- Carries the free side of a robot's wrist in a forked forearm; a reducer carries the other side.
- Datum: the outer seat face of the fork arm, inward positive.
- Fork arm: aluminium, 8 mm thick, bore 63 mm. Six M4 threads on a 71 mm circle, 60° apart from 30°.
- Ball bearing 25 × 47 × 12 mm, from 11 to 23 mm. Its inner ring stays with the axle, and its outer ring slides in the wrist.
- A plastic sleeve with motor leads, 19.4 mm across, turns inside the axle.
- Room outside the seat: 80 mm across, 12 mm high, screw heads included.
- Radial load at the bearing up to 450 N.
- Must come out from the outside, with the wrist in place.
- One per robot, 200 a year.

The axle has to put a bearing in line with a bore 63 mm across, and still let leads through its middle. Steel C45 allows a thin journal and keeps a bearing fit. Journal, pilot and flange face are turned in one chucking, so the bearing runs true to the fork.

The journal is 25.01 mm, a light press for the inner ring, and the bore is 20 mm, which clears the sleeve by 0.3 all round. The wall between is only 2.5 mm, but the load acts close to its root: 450 N × 6 mm on 906 mm³ is 3 MPa. A 30 mm shoulder sets the bearing's place and touches its inner ring only.

A pilot of 62.96 mm goes 7 mm into the fork. The flange is 78 mm across and 6 thick, with six holes for M4. Two more holes are tapped M4: screws put in there push the axle out, as there is nothing to grip from outside.

The part in FreeCAD (millimetres):

```python
"""Stub axle. z = 0 is the fork arm's outer seat face, and +z points outward, so the brief's inward sizes are negative here."""

import math
import FreeCAD as App
import Part
from FreeCAD import Vector

CLEAR = {3: 3.4, 4: 4.5, 5: 5.5, 6: 6.6, 8: 9, 10: 11, 16: 18}  # ISO 273, medium
FIT = 0.04  # a pilot is this much under its bore
PRESS = 0.02  # interference of dowels, bearing rings and hubs


def polar(r, angle):
    return r * math.cos(math.radians(angle)), r * math.sin(math.radians(angle))


def ring(circle, count, start=0.0):
    return [polar(circle / 2, start + 360 * k / count) for k in range(count)]


# strain wave reducer size 17 with input shaft, ratio 80
BEND_GEAR_FLANGE = 79
BEND_GEAR_BODY = 63
BEND_GEAR_CASE_HOLES = ring(71, 6, 30)
WAVE_SCREW = 4
FORK_HALF = 50
POCKET_Y = 58
SIDE_BORE = BEND_GEAR_BODY
WRIST_HALF = 47
BEARING = (25, 47, 12)  # 6005-2RS, greased for life: its face lies open to the gap of the fork
JOURNAL = BEARING[0] + PRESS / 2  # k5
BEARING_Y, STUB_BORE, STUB_FLANGE_T = WRIST_HALF - BEARING[2], 20, 6


def broken(points):
    """An outline (r, z); a third number is the chamfer on that corner."""
    out = []
    for before, (r, z, *edge), after in zip(points[-1:] + points[:-1], points, points[1:] + points[:1]):
        here = Vector(r, 0, z)
        if edge:
            for p in (before, after):
                out.append(here + (Vector(p[0], 0, p[1]) - here).normalize() * edge[0])
        else:
            out.append(here)
    return out


def spun(points):
    """The outline (r, z), revolved about the z axis."""
    outline = broken(points)
    face = Part.Face(Part.makePolygon(outline + outline[:1]))
    return face.revolve(Vector(0, 0, 0), Vector(0, 0, 1), 360)


def drills(at, d):
    """Cylinders that go right through the flange."""
    return [Part.makeCylinder(d / 2, STUB_FLANGE_T + 2, Vector(x, y, -1)) for x, y in at]


STUB_SCREWS = drills(BEND_GEAR_CASE_HOLES, CLEAR[WAVE_SCREW])
STUB_JACKS = drills(ring(71, 2), WAVE_SCREW)  # two of its screws, put in here, lift it out

STUB_AXLE = [(STUB_BORE / 2, STUB_FLANGE_T, 2), (BEND_GEAR_FLANGE / 2 - 0.5, STUB_FLANGE_T, 0.5), (BEND_GEAR_FLANGE / 2 - 0.5, 0, 0.5),
             (SIDE_BORE / 2 - FIT / 2, 0), (SIDE_BORE / 2 - FIT / 2, FORK_HALF + 1 - POCKET_Y, 0.6), (15, FORK_HALF + 1 - POCKET_Y), (15, WRIST_HALF - POCKET_Y),
             (JOURNAL / 2, WRIST_HALF - POCKET_Y), (JOURNAL / 2, BEARING_Y - POCKET_Y, 0.6), (STUB_BORE / 2, BEARING_Y - POCKET_Y, 0.5)]

result = spun(STUB_AXLE).cut(Part.makeCompound(STUB_SCREWS + STUB_JACKS))
Part.show(result)
```
